Please design the end plates of a subsea tether drum. They keep the turns on the drum and pass the drive's torque into it.

Datum: drum axis and the middle of its length.
- The core is an aluminium tube, 250 mm outside and 6 mm thick, 264 mm long. One plate is welded to each end.
- A 40 mm square steel axle, its corners rounded to 5 mm, runs through both. The gearmotor gives it up to 380 N m.
- 300 m of 10 mm tether fills the drum loosely to 470 mm diameter.
- The side frames' inner faces are 150 mm from the middle. The hubs of the gearmotor and of the bearing opposite, 80 mm across, reach in through them to 140.2 mm from the middle. The frame's floor is 318 mm below the axis, and a 570 mm pulley turns on an axis 595 mm away.

The drum works flooded, and must drain when lifted out. Four a year.

The plate has to stand well above the tether, as loose turns pile up. At 550 mm diameter it is 40 mm higher than the full drum, four tether diameters, and still runs 35 mm clear of the pulley.

It is laser cut from 8 mm 5052-H32, which welds to the core. That puts its outer face 140 mm from the middle, 10 mm inside the frame but only 0.2 mm from the hubs. Plate and welds vary by more than that, so the welded drum is measured, and shims under the flanges of the gearmotor and the bearing set the hubs clear of it.

A 40.3 mm square hole takes the axle, so the drum needs no key or hub of its own. Its play of 0.15 mm a side lets the axle turn by 0.6 degrees, so the flats bear only near their ends. If one plate took the whole 380 N m, strips about 5 mm wide would reach the 193 MPa yield and bed in by some 0.05 mm. It would still hold, as half of each flat at that pressure carries about 690 N m. Normally the two share it.

Eight 80 mm holes on a 200 mm radius let water in and out of the winding. Eight 40 mm holes on a 95 mm radius do the same for the inside of the core, and end 4 mm short of its wall. Only two, on an 80 mm radius, would keep 4.6 litres in if the drum stopped with them level; the eight leave about 0.2 litres at worst. Together the holes save 1.1 kg of 5.

Square edges from the laser would chafe the tether. On the winding's side, those of the rim and of the 80 mm holes are therefore rounded to 2 mm, before the plate is welded on.

CAD program (CadQuery, mm):

```python
"""Drum flange. z is the drum's axis and runs outward from the face on the core, which lies 132 mm from the drum's middle."""

import cadquery as cq

REEL_D = 550
AXLE = 40

result = (
    cq.Workplane("XY")
    .circle(REEL_D / 2)
    .rect(AXLE + 2 * 0.15, AXLE + 2 * 0.15)
    .polarArray(200, 0, 360, 8)
    .circle(80 / 2)
    .polarArray(95, 0, 360, 8)
    .circle(40 / 2)
    .extrude(8)
    .faces("<Z")
    .edges("%CIRCLE")
    .filter(lambda e: e.Length() > 200)
    .fillet(2)  # the rim and the 80 mm holes, where the tether rubs
)
```
